This shaft carries one propeller of a small quadcopter. All heights are along its axis, from the ground.

A plastic gear wheel with a 1.52 mm bore occupies z 7.6 to 11.1. Two oiled bronze bushes, 1.5 mm bore, sit at z 11.3 to 13.8 and z 24.5 to 27. Above them a plastic adapter goes on from the top: its bore is 1.48 mm up to z 29.5, then 1.27 mm to a blind end at z 34, which must seat on the shaft. The shaft, with the wheel already on it, is pushed up through the bushes. There is free room below the wheel down to z 2.

At full throttle the propeller pulls up with 0.44 N and takes 5.5 mN m at 7,000 rpm. The lift must not depend on the wheel's grip. The craft is used outdoors in dry weather. Make 800,000 a year.

Three diameters settle the order of assembly. The top end is 1.35 mm, so its knurl passes the 1.5 mm bushes and still bites in the adapter's 1.27 mm bore. The journal is 1.48 mm, which leaves 0.02 mm of running play. The wheel's seat is 1.6 mm and ends at z 10.6, below the lower bush.

A head 2.4 mm across and 0.5 mm thick sits under the wheel. Lift pulls the head against the hub and the hub against the bush, so the press fit only has to carry torque.

Torsion is mild: at the 1.35 mm end, 16 × 5.5/(π × 1.35³) = 11 MPa. Wear in the bushes asks for more, so I take 420 stainless, which hardens and resists damp.

At 800,000 a year heading from wire beats turning away metal to leave a head. The blank is then knurled at both ends, hardened, and ground on the journal.

The part in build123d (millimetres):

```python
"""Rotor shaft."""

from build123d import *

GEAR_Z = 7.9
SHAFT_D, SHAFT_TOP, SHAFT_HEAD_D, SHAFT_HEAD_H = 1.48, 34, 2.4, 0.5
SEAT_D, SEAT_TOP, TIP_D, TIP_LOW = 1.6, 10.6, 1.35, 29.5  # the knurled ends; the upper one passes through the bushes
GEAR_LOW = GEAR_Z - 0.3


def shaft_profile(journal):
    """Head, seat of the gear, journal and seat of the adapter."""
    end, head, seat, tip = GEAR_LOW - SHAFT_HEAD_H, SHAFT_HEAD_D / 2, SEAT_D / 2, TIP_D / 2
    step = [(seat, SEAT_TOP), (journal / 2, SEAT_TOP)] if journal < SEAT_D else []
    return [(0, end), (head - 0.15, end), (head, end + 0.15), (head, GEAR_LOW), (seat + 0.15, GEAR_LOW), (seat, GEAR_LOW + 0.15), *step,
            (journal / 2, TIP_LOW - 0.2 - 3 * (journal / 2 - tip)), (tip, TIP_LOW - 0.2), (tip, SHAFT_TOP - 0.4), (tip - 0.2, SHAFT_TOP), (0, SHAFT_TOP)]


with BuildPart() as shaft:
    with BuildSketch(Plane.XZ):
        Polygon(*shaft_profile(SHAFT_D), align=None)
    revolve()

result = shaft.part
```
